- Job: the fixed end of a wrap-spring lock in a prosthetic elbow, and the journal that the forearm's axle turns on. One each side, 3,000 a year.
- Datum: the elbow's middle plane; y runs outward along the axis.
- Bush in the axle: 14 mm bore, y = 13.25 to 23.25. The axle's drum ends there.
- Wrap spring: 21.96 mm free bore, wire 2.5 mm radially x 0.9 mm. Its last four turns, y = 23.4 to 27.5, must grip the hub, in grease with a friction of 0.1 or more. The wire then ends in a hook in the plastic housing.
- Plastic housing (PA6-GF30): toothed socket, module 0.6, 40 teeth, profile shift 0.5, y = 29.5 to 34.3, entered from outside.
- A steel strap face at y = 34.8 keeps the hub in.
- A 10.4 mm shaft turns through the middle.
- Loads: 35 N m from the spring; up to 1,900 N radially on the journal.
- Grease inside, sweat outside. Every gram counts.

Three diameters do three jobs on one axis, so this is a turned piece, with the teeth hobbed afterwards. Stainless 420 resists sweat and hardens, which the spring's grip and the bush both want. Journal and barrel are ground after hardening.

The journal is 13.97 mm, 0.03 mm under the bush. 1,900 N on 14 x 8.25 mm is 16 MPa. The barrel is 22.05 mm, 0.09 mm over the spring's bore, and starts at 21.8 mm so that the coils can climb on. Four turns at a friction of 0.1 multiply the pull at their tail by e^(0.1 x 2π x 4) = 12.3. The fit alone gives 0.07 N m there and would hold only 0.8 N m, so the spring needs its hook: that holds 35 / 12.3, about 2.8 N m, and the barrel takes the rest. With more friction the barrel takes nearly all 35 N m.

The teeth spread 35 N m over the plastic: at 12.3 mm radius that is 2,850 N, about 14 MPa if all of them share. A 0.6 mm lead guides them into the socket. A raised land of 20.4 mm faces the strap with 0.3 mm to spare.

The 11.2 mm bore clears the shaft. Inside the ring of teeth an 18.5 mm recess takes out about 10 g.

The part in build123d (millimetres):

```python
"""Toothed hub."""

import math
from build123d import *

SPLINE_M = 0.6
SPLINE_Z = 40
SPLINE_SHIFT = 0.5
SPLINE_SEAT_Y = 29.5
SPLINE_LEAD = 0.6
SPLINE_OD = SPLINE_M * (SPLINE_Z + 2 + 2 * SPLINE_SHIFT)
HUB_FACE_Y, HUB_LAND_D, HUB_LAND_Y = 34.1, 20.4, 34.5  # the strap keeps the hub in by its land, which runs clear even when the plastic housing has swollen
HUB_END_Y, JOURNAL_D, HUB_BORE, HUB_RECESS = 14, 13.97, 11.2, (18.5, 27.2)  # the journal runs in the axle's bush
BARREL_Y = 23.4
BARREL_D = 22.05
BARREL_LEAD = (21.8, 0.5)


def side(y):
    """The side view's plane at y: x to the front, z up, extruding toward -y."""
    return Plane((0, y, 0), x_dir=(1, 0, 0), z_dir=(0, -1, 0))


def polar(r, angle, about=(0, 0)):
    return (about[0] + r * math.cos(math.radians(angle)), about[1] + r * math.sin(math.radians(angle)))


def involute(module, teeth, shift=0, thinning=0, outside=None, root=None):
    """The outline of a 20 degree involute gear with a tooth on +x."""
    pitch, angle = module * teeth / 2, math.radians(20)
    base = pitch * math.cos(angle)
    tip, foot = outside or pitch + module * (1 + shift), root or pitch - module * (1.25 - shift)
    unrolled = lambda r: math.tan(a := math.acos(min(base / r, 1))) - a
    half = lambda r: math.degrees((module * (math.pi / 2 + 2 * shift * math.tan(angle)) - thinning) / 2 / pitch + unrolled(pitch) - unrolled(r))
    radii, step, edges = (foot, (foot + tip) / 2, tip), 360 / teeth, []
    for middle in (k * step for k in range(teeth)):
        rise, fall = [polar(r, middle - half(r)) for r in radii], [polar(r, middle + half(r)) for r in radii[::-1]]
        edges += [Edge.make_three_point_arc(*rise), Edge.make_three_point_arc(rise[-1], polar(tip, middle), fall[0]), Edge.make_three_point_arc(*fall),
                  Edge.make_three_point_arc(fall[-1], polar(foot, middle + step / 2), polar(foot, middle + step - half(foot)))]
    return Face(Wire(edges))


tip = SPLINE_OD / 2
with BuildPart() as hub:
    with BuildSketch():
        Polygon((HUB_BORE / 2, HUB_END_Y), (JOURNAL_D / 2 - 0.4, HUB_END_Y), (JOURNAL_D / 2, HUB_END_Y + 1), (JOURNAL_D / 2, BARREL_Y), (BARREL_LEAD[0] / 2, BARREL_Y),
                (BARREL_D / 2, BARREL_Y + BARREL_LEAD[1]), (BARREL_D / 2, SPLINE_SEAT_Y), (tip - SPLINE_LEAD, SPLINE_SEAT_Y), (tip, SPLINE_SEAT_Y + SPLINE_LEAD), (tip, HUB_FACE_Y),
                (HUB_LAND_D / 2, HUB_FACE_Y), (HUB_LAND_D / 2, HUB_LAND_Y), (HUB_RECESS[0] / 2, HUB_LAND_Y), (HUB_RECESS[0] / 2, HUB_RECESS[1]),
                (HUB_BORE / 2, HUB_RECESS[1] - 0.3 * (HUB_RECESS[0] - HUB_BORE)), align=None)
    revolve(axis=Axis.Y)
    with BuildSketch(side(HUB_LAND_Y)):
        Circle(SPLINE_OD)
        add(involute(SPLINE_M, SPLINE_Z, SPLINE_SHIFT, outside=tip + 0.05), mode=Mode.SUBTRACT)
    extrude(amount=HUB_LAND_Y - BARREL_Y, mode=Mode.SUBTRACT)

result = hub.part
```
